Please design the clamping screw for a breaker's wire terminals, 4,000,000 a year. It is tightened to 2 N m, which gives about 2,000 N.

It runs in a sliding cage, tapped M5 x 0.8 through a 3 mm roof that is countersunk at 90° to 5.5 mm on top, and pushes a pressure plate down onto the wire. On loosening it must lift the plate again, while turning freely in it. The plate is 1 mm thick, with a 2.7 mm hole countersunk at 90° from below to 3.9 mm. Nothing may stand out below the plate.

Heights from the plate's top face:

- With the terminal shut empty, the roof's top is at 11.35 mm.
- With it fully open, two case ribs 6.1 mm apart stand at 13.7 mm. They must stop the head, so that the screw can't be lost.

The driver comes between those ribs, through a 7.5 mm hole. The terminal is used in indoor boards.

The screw pushes with its shoulder and pulls with a pintle. The pintle is 2.5 mm in diameter, passes through the plate's hole and is spread to 3.7 mm in the countersink. It ends flush with the plate's underside and turns freely.

The shank is 11.7 mm long, so the head stays 0.35 mm above the cage when the terminal shuts on nothing. The 7 mm head overlaps each case rib by 0.45 mm, and at 2 mm high it meets them just as the terminal is fully open. A PZ2 cross recess takes the driver.

The thread's core, 12.7 mm², carries 2,000 / 12.7 = 157 MPa in compression. Above the cage the core carries no thrust, but the full 2 N m twist it: 16 × 2,000 / (π × 4.02³) = 157 MPa in shear, which is as hard on the steel as √3 × 157 = 272 MPa in tension. Cold-headed low-carbon steel of class 4.8 yields at 340 MPa, so it bears both. It also heads easily: two blows form the blank, and the thread is rolled to one pitch below the head. That leaves a plain neck 0.8 mm long and about 4.5 mm thick. When the terminal shuts on nothing, the neck dips 0.8 - 0.35 = 0.45 mm into the cage's roof, where the countersink, 0.5 mm deep at that diameter, takes it. The screw is not hardened: case hardening in bulk would reach the pintle too, and that must stay soft, because it is spread only after the plate is on. Zinc plating protects the screw.

The model, in build123d:

```python
"""Terminal screw. The pintle is spread in the pressure plate's countersink, and turns freely there."""

from build123d import *

PAD_T = 1
PINTLE_D = 2.5
PINTLE_HEAD = 3.7
SCREW_D = 5
SCREW_L = 11.7
HEAD_D = 7
HEAD_H = 2
RECESS, RECESS_W, RECESS_DEPTH, CONE_D, CONE_DEPTH = 4.6, 1.1, 1.5, 3.2, 2.8
CUT = Mode.SUBTRACT


def outline(points):
    """A face from corners (u, v) or (u, v, radius)."""
    corners = [tuple(p) for p in points]
    face = Face(Wire.make_polygon([c[:2] for c in corners]))
    for u, v, *radius in corners:
        if any(radius):
            face = face.fillet_2d(radius[0], [face.vertices().sort_by_distance((u, v, 0))[0]])
    return face


def block(face, start, end, draft=0, plane=Plane.XY):
    """A face drawn out from start to end along the plane's normal; with draft it narrows on the way."""
    way = plane.z_dir * (end - start)
    solid = Solid.extrude(plane.offset(start) * face, way)
    walls = [f for f in solid.faces() if abs(f.normal_at().dot(plane.z_dir)) < 0.5]
    return solid.draft(walls, Plane(plane.z_dir * start, z_dir=way), draft) if draft else solid


def prism(face, start, end, draft=0, mode=Mode.ADD, plane=Plane.XY):
    add(block(face, start, end, draft, plane), mode=mode)


def turned(points):
    """Revolves corners (radius, z) about z."""
    revolve(Plane.XZ * outline(points), Axis.Z)


def cross_recess():
    # PZ2: the wings round its cone have straight walls
    a, b = RECESS / 2, RECESS_W / 2
    return [tuple(Vector(p).rotate(Axis.Z, turn))[:2] for turn in range(0, 360, 90) for p in ((2 * b, -b), (a, -b), (a, b), (2 * b, b))]


def screw_head():
    top = SCREW_L + HEAD_H
    return [(HEAD_D / 2, SCREW_L), (HEAD_D / 2, top - 0.4), (HEAD_D / 2 - 0.25, top), (CONE_D / 2, top), (0.6, top - CONE_DEPTH),
            (0, top - CONE_DEPTH)]


pintle = None

flare = (PINTLE_HEAD - PINTLE_D) / 2
pintle = pintle or [(0, -PAD_T), (PINTLE_HEAD / 2, -PAD_T), (PINTLE_D / 2, flare - PAD_T)]
with BuildPart() as screw:
    turned([*pintle, (PINTLE_D / 2, 0), (SCREW_D / 2, 0), (SCREW_D / 2, SCREW_L), *screw_head()])
    prism(outline(cross_recess()), SCREW_L + HEAD_H, SCREW_L + HEAD_H - RECESS_DEPTH, mode=CUT)

result = screw.part
```
